The ram of a strip shear slides up and down against a fixed wall on one side. This part guides the other side and takes the thrust of the cut. Datum: the ram's middle and the top of the deck it stands over.

- Ram: 80 mm thick, 790 mm long, with a plain flank 57 mm high. Its underside moves between 0 and 18 mm above the deck.
- Two bought bronze wear plates, 75 x 240 x 10 mm, each with two M8 screws 180 mm apart, go between ram and part. Their sliding faces are 40 mm from the datum, centred 200 mm either side of the middle.
- Side thrust: up to 5 kN.
- Deck: free out to 120 mm from the datum. Its middle 612 mm spans a tunnel with a roof 18 mm thick.
- The ram's play of 0.02 mm is set at assembly.
- 4 are needed each year.

Stiffness decides here, since any bending opens the shear's gap. I use all the deck offers: a C45 bar 79.5 mm wide, 790 mm long and 75 mm high, so the raised ram is still guided over its full 57 mm.

The wear plates sit in a recess 9.5 mm deep, which leaves 70 mm of steel behind them. Taken alone as a beam across the 612 mm tunnel, with 2.5 kN at each plate, the rail bends about 0.03 mm at mid-span. The deck below stiffens it further.

The recess is 660 mm long, 10 mm past each plate, so the cutter's corner radii do not touch them. Sole and recess are ground square to each other.

Four M16 screws hold it. At about 60 kN each and a friction of 0.1 they grip with 24 kN. Two 12 mm dowels go in after the play has been set with feelers. The bar is portal milled.

CAD program (OpenSCAD, mm):

```openscad
// Guide rail. Origin on the deck, under the middle of the bar; the ram's middle
// lies 80.25 mm from it toward -x. In the constants below, the ram's middle is
// at x = 975.

$fn = 96;
eps = 0.01;

// Each place and its twin on the other side of the strip's centre line.
function both(places) = [for (p = places, side = [1, -1]) [p[0], side * p[1]]];

M8_PITCH = 1.25;
M16_CLEAR = 17.5;
M16_CBORE = 26;
MILL_R = 10;
DOWEL_D = 12;
CUT_ENDS = [895, 1095];
CUT_W = 790;
RAM_STROKE = 18;
SIDE_ROOM = 0.5;
RAM_X = 975;
RAM_W = 80;
RAM_T = 57;
RAIL_W = CUT_ENDS[1] - RAM_X - RAM_W / 2 - SIDE_ROOM;
RAIL_H = RAM_STROKE + RAM_T;
RAIL_X = CUT_ENDS[1] - RAIL_W / 2;
// the ram runs between four bronze plates, let into wall and rail
WEAR_T = 10;
WEAR_L = 240;
WEAR_Y = [200, -200];
WEAR_HOLES = [90, -90];
WEAR_THREAD = 14;
WEAR_SEAT = RAM_W / 2 + WEAR_T;
WEAR_END = WEAR_Y[0] + WEAR_L / 2 + MILL_R;
WEAR_BAY = [RAM_X - WEAR_SEAT, RAM_X + WEAR_SEAT, -WEAR_END, WEAR_END];
WEAR_SCREW_Y = [for (y = WEAR_Y, v = WEAR_HOLES) y + v];
RAIL_CBORE = 32;
RAIL_SCREWS = both([[1060, 350], [1060, 118]]);
RAIL_DOWELS = both([[1050, 268]]);

// Threads down from the origin; the hole is drilled three pitches deeper.
module tapped(size, depth, pitch) {
    translate([0, 0, -depth])
        cylinder(d = size, h = depth + eps);
    translate([0, 0, -depth - 3 * pitch])
        cylinder(d = size - pitch, h = depth + 3 * pitch + eps);
}

// A through hole in a plate that lies between z = 0 and top.
module hole(d, top) {
    translate([0, 0, -eps])
        cylinder(d = d, h = top + 2 * eps);
}

module counterbored(d, cbore, sunk, top) {
    hole(d, top);
    translate([0, 0, top - sunk])
        cylinder(d = cbore, h = sunk + eps);
}

// Mills the rectangle [x from, x to, y from, y to] right through the plate.
module pocket(bay, top, x0 = 0, radius = MILL_R) {
    translate([bay[0] - x0, bay[2], -eps])
        linear_extrude(top + 2 * eps)
            offset(r = radius) offset(delta = -radius)
                square([bay[1] - bay[0], bay[3] - bay[2]]);
}

difference() {
    translate([-RAIL_W / 2, -CUT_W / 2, 0])
        cube([RAIL_W, CUT_W, RAIL_H]);

    pocket(WEAR_BAY, RAIL_H, x0 = RAIL_X);

    for (y = WEAR_SCREW_Y)
        translate([WEAR_BAY[1] - RAIL_X, y, RAIL_H / 2])
            rotate([0, -90, 0])
                tapped(8, WEAR_THREAD, M8_PITCH);

    for (p = RAIL_SCREWS)
        translate([p[0] - RAIL_X, p[1], 0])
            counterbored(M16_CLEAR, M16_CBORE, RAIL_CBORE, RAIL_H);

    for (p = RAIL_DOWELS)
        translate([p[0] - RAIL_X, p[1], 0])
            hole(DOWEL_D, RAIL_H);
}
```
